Background: a swinging arm follows the fuel level in an aircraft tank and needs a body that lifts it.
- The body sits on a 3.5 mm rod along the arm, its centre 380 mm from the pivot.
- A 16.5 mm metal washer holds it at each end.
- It enters the tank through an opening for a 65.9 mm boss, end first.
- Lightest fuel: 0.72 kg/l.
- The other moving parts weigh down the arm with 0.13 N·m. Submerged lift must be at least 1.5 times the whole weight moment, this body included.
- It rests on flat plates while the unit is set, at up to 40° of tilt.
- A 10 N knock along the rod must not crush it.
- It must keep its lift for years in fuel; 1,000 are needed a year.

Lift has to last, so a solid closed-cell body is safer than a hollow one that a single leak would sink. Rigid nitrile foam of 0.2 g/cm³ withstands fuel and can be turned and bored.

The opening sets the diameter: 64 mm leaves almost 1 mm all round. At 60 mm long the volume is about 188 cm³. Submerged, it lifts with 0.50 N·m. Its own weight takes 0.14 N·m and the other parts 0.13 N·m, so the ratio is 1.9.

The rims are rounded to 7 mm. They slide through the opening, and the tilted float rests on a smooth curve on the setting plates. The 4 mm bore passes the rod with 0.25 mm all round. A 10 N push on a washer is only 0.05 MPa on the foam. Two shallow grooves, 0.3 mm deep, run round the outside and do no work.

The part in CadQuery (millimetres):

```python
"""Float."""

import cadquery as cq

FLOAT_D = 64
FLOAT_L = 60
FLOAT_EDGE = 7
FLOAT_BORE = 4
FLOAT_LAYERS, SEAM_W, SEAM_DEPTH = 3, 0.6, 0.3


def make_washer(bore, d, t):
    return cq.Workplane("XY").circle(d / 2).circle(bore / 2).extrude(t)


cork = (
    cq.Workplane("XY")
    .circle(FLOAT_D / 2)
    .extrude(FLOAT_L)
    .edges("%CIRCLE")
    .fillet(FLOAT_EDGE)
    .cut(cq.Workplane("XY").circle(FLOAT_BORE / 2).extrude(FLOAT_L))
)

seam = make_washer(FLOAT_D - 2 * SEAM_DEPTH, FLOAT_D + 1, SEAM_W)
for k in range(1, FLOAT_LAYERS):
    cork = cork.cut(seam.translate((0, 0, FLOAT_L * k / FLOAT_LAYERS - SEAM_W / 2)))

result = cork
```
